On a pair of pruning shears, one round pin ends the blade's stroke in both directions and also stops a thumb latch. It stands on the flat face of a hardened steel plate 4 mm thick, with its axis 5.4 mm from the plate's edge. The blade, 3 mm thick, and the latch, 2 mm thick, slide on that same face and meet the pin's flank, which must be 7 mm in diameter. When a user squeezes the empty jaws with full force, the blade presses sideways on the pin with 2.3 kN, centred 1.5 mm above the plate. The pin must stay fast for the life of the tool, in wet garden use. We need 200,000 a year.

A sideways load of 2.3 kN close to the plate calls for a broad head on a short shank. The head is 7 mm across and 4 mm high. With its 0.3 mm edge rounding, 3.7 mm of straight flank remains, more than the blade's 3 mm.

The shank is 3.5 mm, which gives 2,300 N / 9.6 mm² = about 240 MPa in shear. A thicker one would bring its hole closer to the plate's edge than the usual 1.5 diameters.

The pin is formed from 23MnB4 wire in two blows, the first to extrude the shank and the second to head it, and zinc plated. It is left unhardened: cold work gives it strength, and the tail can still be riveted over. The set tail is 5.5 mm across and 1.4 mm high, and it clamps the plate against the underside of the head.

CAD program (FreeCAD, mm):

```python
"""Stop pin. As riveted if tail is 0, or else with a plain tail of that length. The head seats on z = 0."""

import FreeCAD as App
import Part
from FreeCAD import Vector

HOOK_T = 4
PIN_D = 7
PIN_H = 4
PIN_EDGE = 0.3
PIN_SHANK = 3.5
PIN_SET_D = 5.5
PIN_SET_H = 1.4
tail = 0

head = Part.makeCylinder(PIN_D / 2, PIN_H)
top_edges = [e for e in head.Edges if e.BoundBox.ZMin > PIN_H - 0.01]
pin = head.makeFillet(PIN_EDGE, top_edges)

shank_length = HOOK_T + tail
pin = pin.fuse(Part.makeCylinder(PIN_SHANK / 2, shank_length, Vector(0, 0, -shank_length)))
if not tail:
    set_bottom = -HOOK_T - PIN_SET_H
    set_head = Part.makeCylinder(PIN_SET_D / 2, PIN_SET_H, Vector(0, 0, set_bottom))
    bottom_edges = [e for e in set_head.Edges if e.BoundBox.ZMax < set_bottom + 0.01]
    pin = pin.fuse(set_head.makeFillet(PIN_SET_H / 2, bottom_edges))

result = pin.removeSplitter()
Part.show(result)
```
